A console tower on a small robot has a frame of thin sheet steel. Each side of that frame needs a foot, so that it can be fixed to the tower's base plate and taken off again. Datum: the middle of the base plate's top, x sideways, y lengthwise.

- The frame's side is 1.9 mm steel, outer face at x 128. Its lower edge runs from y −77 to y 81 and stands on this part.
- The base plate is 7.94 mm thick and reaches x 165 and y ±87. It has M6 threads at x 138, y ±70, for M6 × 12 screws with 10 mm heads.
- A 300 N shove, 439 mm above the base plate, may come from any side.
- Screws are tightened from straight above.
- 600 a year, mirrored by turning the part round.

Pushed lengthwise, the tower pulls on one screw in each foot: 300 × 439 / 140 / 2 = 470 N. The screw sits 11 mm from the sheet's middle, so the foot bends between them. If only a 28 mm length of it helps, 4.76 mm steel sees 470 × 11 / 106 = 49 MPa, far below S355's yield.

The bar is 28 × 168 mm, laser cut from plate that welds readily to the frame. It runs past both ends of the sheet, so the weld can go from end to end. It reaches 5 mm inside the sheet and 21 mm outside. The screw heads stay 5 mm clear of the sheet, enough for the bead and a key.

The two 6.6 mm holes lie 3 mm off the bar's middle. With 4.76 mm of bar, an M6 × 12 screw enters the base plate by 7.2 mm and does not come through.

The part in build123d (millimetres):

```python
"""Foot bar. A side of the frame stands on it, and is welded to it from end to end.
The origin is the middle of its underside, which lies at x 135, y 0 on the base plate's top."""

import math
from build123d import *

FLAT = 4.76
CLEAR = {3: 3.4, 4: 4.5, 5: 5.5, 6: 6.6}  # ISO 273
FOOT_BAR, FOOT_BAR_X, FOOT_SCREW_X, FOOT_PITCH = (28, 168, 3), 135, 138, 140
BELOW = (Align.CENTER, Align.CENTER, Align.MAX)
CUT = Mode.SUBTRACT


def rounded(width, length, radius, inset=0):
    with BuildSketch() as outline:
        RectangleRounded(width - 2 * inset, length - 2 * inset, radius - inset)
    return outline.sketch


def pad(plane, sketch, depth, mode=Mode.ADD):
    """Extrudes a sketch along the plane's normal."""
    extrude(plane * sketch, amount=abs(depth), dir=plane.z_dir * math.copysign(1, depth), mode=mode)


def level(z, x=0, y=0):
    return Plane((x, y, z), (1, 0, 0), (0, 0, 1))


def bores(plane, spots, diameter, depth):
    """Holes that go in against the plane's normal."""
    with Locations(*(plane.location * Pos(*spot) for spot in spots)):
        Cylinder(diameter / 2, depth, align=BELOW, mode=CUT)


with BuildPart() as bar:
    pad(Plane.XY, rounded(*FOOT_BAR), FLAT)
    bores(level(FLAT), [(FOOT_SCREW_X - FOOT_BAR_X, s * FOOT_PITCH / 2) for s in (-1, 1)], CLEAR[6], FLAT)

result = bar.part
```
